This hub swings a jetting head 62° each way on a washed-down crawler, 200 a year; depths run down from its top face, on which the head's 3 mm yoke sits, with an 8.2 mm centre hole and six 4.5 mm holes at 8.5 mm radius. The deck, with a 28 mm hole, lies at 7 mm, a 25 mm lip seal at 9 to 14, two 20 × 32 × 7 bearings at 16 to 23 and 26.5 to 33.5, then a magnet carrier 5 mm high that fits a flat 9 mm from the axis, and its 1.2 mm circlip. From below, a motor sleeve in a 13.5 mm slip ring reaches up to 31.5, and a plate at 42 to 46, open to a radius of 10.5 mm, has a fixed tooth as end stop; the ring slips at 6.5 N m, and the jets push with 44 N, 42.5 mm above the face.

One turned piece joins yoke, bearings, sensor and motor, so few joints between them can work loose. It is 303 stainless, since its top stands in the wash.

A flange 50 mm across and 6 mm thick covers the deck's hole and clears the deck by 1 mm. A low pin centres the yoke, and six M4 threads hold it. Below, the shaft is 25 mm for the seal and 23 at the bearing shoulder. The rest is 0.01 mm under 20 mm: the hub only rocks, so it may slide into both bearings by hand and come out again for a new seal.

Level jets act 72.5 mm above the lower bearing and put 44 × 72.5 / 10.5 = 304 N on the upper one. The lower end is bored 13.5 mm for the slip ring, which leaves 2.25 mm of wall at the flat.

At the bottom everything is milled away but a lug 8 mm wide and 3.9 high, which meets the plate's tooth. Its flat flank bears 7.3 mm from the axis on average, so 6.5 N m puts about 890 N on it, some 33 MPa in shear.

CAD program (CadQuery, mm):

```python
"""Pan hub."""

import cadquery as cq

PITCHES = {3: 0.5, 4: 0.7, 5: 0.8, 6: 1, 8: 1.25}
BEARING_FIT = 0.01  # the shaft is this much under the bearings' bore, so that the inner rings slide on
LEAD_IN = 0.5
DECK_Z = 130
SHELL_T = 2
HUB_D, HUB_T, YOKE_Z, HUB_SCREW_R, HUB_SCREWS, HUB_PILOT_D, HUB_PILOT_H = 50, 6, 137, 8.5, 6, 8, 2.5
HUB_THREAD, HUB_DRILLED = 6.5, 9
PAN_BEARING, PAN_SEAL, PAN_SPACER_T, PAN_SHOULDER_D = (20, 32, 7), (25, 32, 5), 3.5, 23  # the hub only rocks, and slides into both bearings by hand
HOLDER_T = 6.9
PAN_END_PLAY = 0.1
PAN_HOUSING_T = 33
PAN_PLATE_T = 4
PAN_TOP = DECK_Z - SHELL_T
PAN_SEAT_DEPTH = HOLDER_T + PAN_END_PLAY + 2 * PAN_BEARING[2] + PAN_SPACER_T
PAN_PLATE_Z = PAN_TOP - PAN_HOUSING_T - PAN_PLATE_T
MOTOR_SHAFT = (8, 3, 14)
PAN_CIRCLIP = (19, 24, 1.2)  # DIN 471, 20 mm: groove, outside, thickness
CIRCLIP_PLAY = 0.1
CARRIER_L = 5
HUB_FLAT = 9
HUB_GROOVE_Z = PAN_TOP - PAN_SEAT_DEPTH - CARRIER_L - YOKE_Z
HUB_FLAT_Z = HUB_GROOVE_Z + CARRIER_L + 0.2
HUB_L = YOKE_Z - PAN_PLATE_Z - LEAD_IN
LUG_W = 8
LUG_H = 3.9
SLEEVE_L = MOTOR_SHAFT[2]
SLIP_BORE = 13.5
C = LEAD_IN
HUB_LAND_Z = PAN_TOP - HOLDER_T - PAN_END_PLAY - YOKE_Z
HUB_SKIN = [(PAN_BEARING[0] - 2 * C, -HUB_L), (PAN_BEARING[0] - BEARING_FIT, C - HUB_L), (PAN_BEARING[0] - BEARING_FIT, HUB_LAND_Z),
            (PAN_SHOULDER_D, HUB_LAND_Z), (PAN_SEAL[0], HUB_LAND_Z + 2), (PAN_SEAL[0], -HUB_T),
            (HUB_D, -HUB_T), (HUB_D, -C), (HUB_D - 2 * C, 0), (HUB_PILOT_D - 0.1, 0), (HUB_PILOT_D - 0.1, HUB_PILOT_H - C), (HUB_PILOT_D - 2 * C, HUB_PILOT_H)]


def half_section(skin):
    """The section of a turned piece, ready to be revolved about z."""
    points = [(d / 2, z) for d, z in skin] + [(0, skin[-1][1]), (0, skin[0][1])]
    return cq.Workplane("XZ").polyline(points).close()


def tapped_holes(d, thread, drilled):
    """The room of the ring of blind tapped holes, from z = 0 down."""
    ring = cq.Workplane("XY").polarArray(HUB_SCREW_R, 0, 360, HUB_SCREWS)
    return ring.circle(d / 2).extrude(-thread).union(ring.circle((d - PITCHES[d]) / 2).extrude(-drilled))


def groove(inner, outer, depth):
    """The room of a ring groove, from z = 0 down."""
    return cq.Workplane("XY").circle(outer / 2).circle(inner / 2).extrude(-depth)


lug = cq.Workplane("XY").box(PAN_BEARING[0], LUG_W, LUG_H, centered=(False, True, False))
around_lug = cq.Workplane("XY").circle(PAN_BEARING[0]).extrude(LUG_H).cut(lug)
flat = (
    cq.Workplane("XY")
    .box(PAN_BEARING[0], PAN_BEARING[0], HUB_L, centered=(False, True, False))
    .translate((-HUB_FLAT - PAN_BEARING[0], 0, HUB_FLAT_Z - HUB_L))
)
bore = cq.Workplane("XY", origin=(0, 0, -HUB_L)).circle(SLIP_BORE / 2).extrude(SLEEVE_L)

hub = (
    half_section(HUB_SKIN)
    .revolve(360, (0, 0, 0), (0, 1, 0))
    .cut(groove(*PAN_CIRCLIP[:2], PAN_CIRCLIP[2] + CIRCLIP_PLAY).translate((0, 0, HUB_GROOVE_Z)))
    .cut(around_lug.translate((0, 0, -HUB_L)))
    .cut(flat)
    .cut(bore)
    .cut(tapped_holes(4, HUB_THREAD, HUB_DRILLED))
)

result = hub
```
